This part (100,000 a year) carries a 570 g, 400 V contactor on a 35 x 7.5 mm hat rail (lips 1 mm thick) or on two M4 screws. Take x across the rail, y along it and z forward from the rear face: the screws stand at (25, -20) and (-25, 20), a magnet core 55 mm wide and 18 mm thick stands on heels at z = 9.8 over a 63.6 x 17.5 mm rubber pad squeezed to 2.4 mm, and the coil above it measures 33.6 x 37 mm with a shelf at z = 39. The upper housing lands on the ends at z = 44.5, under 2.9 mm tapping screws at (40.9, -5.6) and (-40.9, 8.7); a rail catch 15 mm wide, with wings from z = 2.2 to 5.2 over a 6 mm keel, slides 2.5 mm along +x against a 4 mm spring from x = 21 to 31.5, until its side barbs stop at x = 25; and an overload relay will hook onto the +x end.

The base must locate everything from one rail and insulate it, so it is one injection moulding in flame-retardant, glass-filled nylon. It is a tub, open to the front, with 0.5° of draft.

The floor at z = 7.4 puts the squeezed pad under the core's heels. Ribs 0.2 mm off each face of the stack keep the core upright.

The rail recess is 35.3 mm wide. Two fixed hooks reach 1.7 mm into it, behind one lip, each under a window through which the mould forms it. A bevelled heel lets the base tilt off the rail.

At the other lip a channel 15.4 mm wide guides the catch on two lips, and one side slide cores it. Windows in its sides give the barbs their shoulders.

The M4 slots are 4.5 mm wide, one open and one closed. The feet are cored from below to avoid thick sections. The tapping screws bite into plain 2.5 mm holes, so no thread is moulded. A small pocket takes the relay's hook.

The model, in build123d:

```python
"""Base."""

from math import radians, tan
from build123d import *

DRAFT = 0.5
WALL = 2
ENDS = (1, -1)
RAIL_X, RAIL_Z, RAIL_SLOT, RAIL_GRIP = 17.65, 5, (1.1, 1.5), 1.7  # the hooks' slot widens from its root to its mouth
HEEL_BEVEL = (3.5, 1)  # lets the base tilt 11 degrees off the rail
BASE_X, BASE_Y, BASE_FLOOR, BASE_RIM = 19.2, 25.3, 7.4, 37.5
NOSE_X, NOSE_Y, JOINT_Z = 34, 13.3, 44.5  # the narrow ends, and where the housing sits on them
FOOT_X, FOOT_Z, FOOT_SLOT, FIX_X, FIX_Y = 29.3, 9.8, 4.5, 25, 20  # two M4 panel screws on a diagonal
GROOVE_X, GROOVE_Y, GROOVE_Z = (9.5, 14.7), 20.4, 28.8
ROOM_X, ROOM_Y, BAY_X = 17.3, 19, 7.5  # room for the coil
LUG_X, LUG_Y, LUG_Z = 43.5, -1.1, (35, 52)
SCREW_X, SCREW_Y = 40.9, {1: -5.6, -1: 8.7}  # off the lugs' middle, so that head and driver pass what juts from the upper housing
RELAY_Y, RELAY_Z = (2, 8.6), (22, 30)
HOOK_Y = (3, 10)
LATCH_TRAVEL = 2.5
LATCH_Y = 7.5
LATCH_Z, LATCH_WING, PLAY = (0.4, 5.2), 2.2, 0.2
LATCH_KEEL = 3
LATCH_SPRING_X = 21
LATCH_STOP_X = 25
CHANNEL_Z = (LATCH_WING - PLAY / 2, LATCH_Z[1] + PLAY / 2)
STACK = 18
YOKE = 7.5
CORE_Z = 10.8
CHEEK_Y = (STACK / 2 + PLAY, STACK / 2 + PLAY + WALL)
SPOOL_Z, SHELF_Z = CORE_Z + YOKE, (39, 41.5)
SEAM_STEP = 0.1
BODY_X = 20.3
LATCH_SPRING = (0.6, 4, 9, 13, 10.5)


def lean(height):
    return height * tan(radians(DRAFT))


def about(middle, half):
    return middle - half, middle + half


def times(sign, sizes):
    return tuple(sign * v for v in sizes)


def wedge(x, y, z, draft=(1, 1), along=2, r=0):
    """A drafted box. Its section holds at the first value of the axis 'along', and narrows toward the second (widens, where draft is -1)."""
    spans, axes = [x, y, z], [Vector(1, 0, 0), Vector(0, 1, 0), Vector(0, 0, 1)]
    (start, end), axis = spans.pop(along), axes.pop(along)
    pull = axis * (1 if end > start else -1)
    wide, high = (abs(b - a) for a, b in spans)
    u, v = (d * lean(abs(end - start)) for d in draft)
    middle = axis * start + axes[0] * sum(spans[0]) / 2 + axes[1] * sum(spans[1]) / 2
    plane = Plane(middle - axes[0] * wide / 2 - axes[0].cross(pull) * high / 2, axes[0], axes[0].cross(pull))
    solid = Solid.make_wedge(wide, abs(end - start), high, u, v, wide - u, high - v, plane)
    return solid.fillet(r, solid.edges().filter_by(Axis((0, 0, 0), axis), tolerance=2)) if r else solid


def box(*sizes, **form):
    add(wedge(*sizes, **form))


def cut(*sizes, **form):
    add(wedge(*sizes, **form), mode=Mode.SUBTRACT)


def prism(plane, corners, span, taper=0, mode=Mode.ADD):
    """Extrudes an outline over a span of the axis that is square to its plane. A corner's third value is its radius."""
    way = sum(plane.z_dir)
    turn = sum(a[0] * b[1] - a[1] * b[0] for a, b in zip(corners, corners[1:] + corners[:1]))
    with BuildSketch(plane.offset(way * span[0]), mode=Mode.PRIVATE) as outline:
        with BuildLine():
            Polyline([c[:2] for c in corners][::1 if turn > 0 else -1], close=True)
        make_face()
        for u, v, radius in (c for c in corners if len(c) == 3):
            fillet(outline.vertices().sort_by_distance((u, v, 0))[0], radius)
    extrude(outline.sketch, abs(span[1] - span[0]), dir=plane.z_dir * way * (span[1] - span[0]), taper=taper, mode=mode)


def pin(x, y, z, d, mode=Mode.ADD):
    """A drafted boss or cored hole, d across at z[0]."""
    add(Solid.make_cone(d / 2, d / 2 - lean(abs(z[1] - z[0])), abs(z[1] - z[0]), Plane((x, y, z[0]), z_dir=(0, 0, z[1] - z[0]))), mode=mode)


def lug(sign, z, floor, draft):
    """A cored screw lug, from the joint face z[0]."""
    y = times(sign, (lean(JOINT_Z) - NOSE_Y, LUG_Y))
    box(times(sign, (NOSE_X - 4, LUG_X)), y, z, draft=(draft, draft), r=2)
    cut(times(sign, (NOSE_X - 5, SCREW_X - 3)), (min(y) + 1.6, max(y) - 1.6), (z[0], floor))
    cut(times(sign, (SCREW_X - 4, LUG_X - 1.6)), (min(y) + 1.6, SCREW_Y[sign] - 3), (z[0], floor))


def base_groove(sign, side):
    """A groove in a long wall, with the bevels on the edge and the lower corner of the panel beside it."""
    x, y = GROOVE_X[0], BASE_Y
    with BuildPart() as groove:
        box(times(sign, GROOVE_X), times(side, (GROOVE_Y, y + 1)), (RAIL_Z, GROOVE_Z))
        prism(Plane.XY, [(sign * u, side * v) for u, v in ((x + 1, y - 2.3), (x + 1, y + 0.7), (x - 2, y + 0.7))], (RAIL_Z, GROOVE_Z), DRAFT)
        prism(Plane.XZ, [(sign * u, z) for u, z in ((x - 2, RAIL_Z), (x + 1, RAIL_Z), (x + 1, RAIL_Z + 3))], times(side, (GROOVE_Y + 0.1, y + 0.5)))
    return groove.part


def barb_window(side):
    return wedge((LATCH_STOP_X - LATCH_TRAVEL - 2.8, LATCH_STOP_X), times(side, (LATCH_Y, LATCH_Y + 1.3)), (CHANNEL_Z[0] - PLAY, BASE_FLOOR), draft=(0, -1))


with BuildPart() as base:
    box(about(0, BASE_X), about(0, BASE_Y - lean(RAIL_Z)), (RAIL_Z, BASE_RIM))
    box(about(0, BASE_X - 0.5), about(0, GROOVE_Y), (BASE_RIM, SHELF_Z[0]))
    box(about(0, NOSE_X), about(0, NOSE_Y), (0, JOINT_Z), draft=(-1, 1))
    for s in ENDS:
        foot = [(RAIL_X, BASE_Y), (FOOT_X, BASE_Y, 1), (FOOT_X, FIX_Y - FOOT_SLOT / 2), (NOSE_X - 0.2, NOSE_Y - 0.4), (RAIL_X, NOSE_Y - 0.4)]
        for side in ENDS:
            long = [(RAIL_X, BASE_Y), (NOSE_X - 0.2, BASE_Y, 1), *foot[3:]]
            prism(Plane.XY, [(s * c[0], side * c[1], *c[2:]) for c in (long if (s, side) == (-1, 1) else foot)], (0, FOOT_Z), DRAFT)
            box(times(s, (ROOM_X, BODY_X)), times(side, (16.3, 21.5)), (FOOT_Z - 1, SHELF_Z[0]))  # pilaster
            add(base_groove(s, side), mode=Mode.SUBTRACT)
            # the feet and the ends are cored from below
            cut(times(s, (RAIL_X + WALL, NOSE_X - 4)), times(side, (LATCH_Y + 2.8, 16)), (0, BASE_FLOOR - WALL))
            cut(times(s, (RAIL_X + WALL, FOOT_X - WALL)), times(side, (NOSE_Y + 0.5, BASE_Y - WALL if s == side else 16)), (0, FOOT_Z - WALL))
        lug(s, (JOINT_Z, LUG_Z[0]), LUG_Z[0] + WALL, -1)
        pin(s * SCREW_X, SCREW_Y[s], (JOINT_Z, LUG_Z[0]), 2.5, Mode.SUBTRACT)
    for side in ENDS:  # seam over the grooves
        cut(about(0, BASE_X + 1), times(side, (BASE_Y - lean(GROOVE_Z) - SEAM_STEP, BASE_Y + 1)), (GROOVE_Z, BASE_RIM), draft=(-1, -1))
    prism(Plane.XZ, [(HEEL_BEVEL[0] - NOSE_X, 0), (-HEEL_BEVEL[0] - NOSE_X, 0), (-HEEL_BEVEL[0] - NOSE_X, 2 * HEEL_BEVEL[1])], about(0, BASE_Y + 1), mode=Mode.SUBTRACT)
    # slots for M4 panel screws: open at the +x end, closed at the -x end
    cut((FIX_X - 4.5, NOSE_X + 5), about(-FIX_Y, FOOT_SLOT / 2), (0, FOOT_Z), draft=(-1, -1), r=2.2)
    cut((-FIX_X - 6, -FIX_X + FOOT_SLOT / 2), about(FIX_Y, FOOT_SLOT / 2), (0, FOOT_Z), draft=(-1, -1), r=2.2)
    # pocket that an overload relay hooks into
    box((NOSE_X - 1, NOSE_X + 3.2), RELAY_Y, RELAY_Z)
    cut((NOSE_X + 0.4, NOSE_X + 2.2), (RELAY_Y[0] + 1, RELAY_Y[1] - 1), (RELAY_Z[1], RELAY_Z[0] + WALL))
    # rooms for the magnet and the coil, and ribs that hold the core
    cut(about(0, NOSE_X - 1.7), about(0, NOSE_Y - 2.3), (JOINT_Z, BASE_FLOOR))
    cut(about(0, ROOM_X), about(0, ROOM_Y), (JOINT_Z, BASE_FLOOR))
    cut(about(0, BAY_X), about(0, BASE_Y - 2.1), (SHELF_Z[0], BASE_FLOOR))
    for side in ENDS:
        cut(about(0, ROOM_X - 0.3), times(side, (GROOVE_Y + 0.1, BASE_Y - 2.1)), (SHELF_Z[0], GROOVE_Z + WALL))
        for s in ENDS:
            box(times(s, (18.2, 19.7)), times(side, (CHEEK_Y[0], NOSE_Y - 2)), (BASE_FLOOR, SPOOL_Z))
    # rail recess and its fixed hooks, each under a window
    cut(about(0, RAIL_X), about(0, BASE_Y + 1), (RAIL_Z, -1), draft=(-1, -1))
    cut((-NOSE_X + WALL, -RAIL_X - WALL), about(0, LATCH_Y + 0.8), (0, BASE_FLOOR - WALL))
    for side in ENDS:
        hook = [(-RAIL_X - 1, 0), (-RAIL_X, 0), (RAIL_GRIP - RAIL_X, 2), (RAIL_GRIP - RAIL_X, RAIL_Z - RAIL_SLOT[1]), (-RAIL_X, RAIL_Z - RAIL_SLOT[0]), (-RAIL_X - 1, RAIL_Z - RAIL_SLOT[0])]
        prism(Plane.XZ, hook, times(side, HOOK_Y))
        cut((-RAIL_X, RAIL_GRIP - RAIL_X + 0.3), times(side, about(sum(HOOK_Y) / 2, 3.7)), (RAIL_Z, BASE_FLOOR), draft=(-1, -1))
    # channel of the latch, whose lips reach to the rail, with windows for its barbs and its spring
    cut((RAIL_X - 0.1, NOSE_X + 1), about(0, LATCH_Y + PLAY), CHANNEL_Z, along=0, draft=(-1, -1))
    cut((RAIL_X - 0.1, NOSE_X + 1), about(0, LATCH_KEEL + PLAY), (0, LATCH_WING), draft=(0, 0))
    for side in ENDS:
        add(barb_window(side), mode=Mode.SUBTRACT)
    cut((LATCH_SPRING_X - 1, LATCH_SPRING_X + LATCH_SPRING[4]), about(0, LATCH_SPRING[1] / 2 + PLAY), (CHANNEL_Z[1], BASE_FLOOR), draft=(0, -1))

result = base.part
```
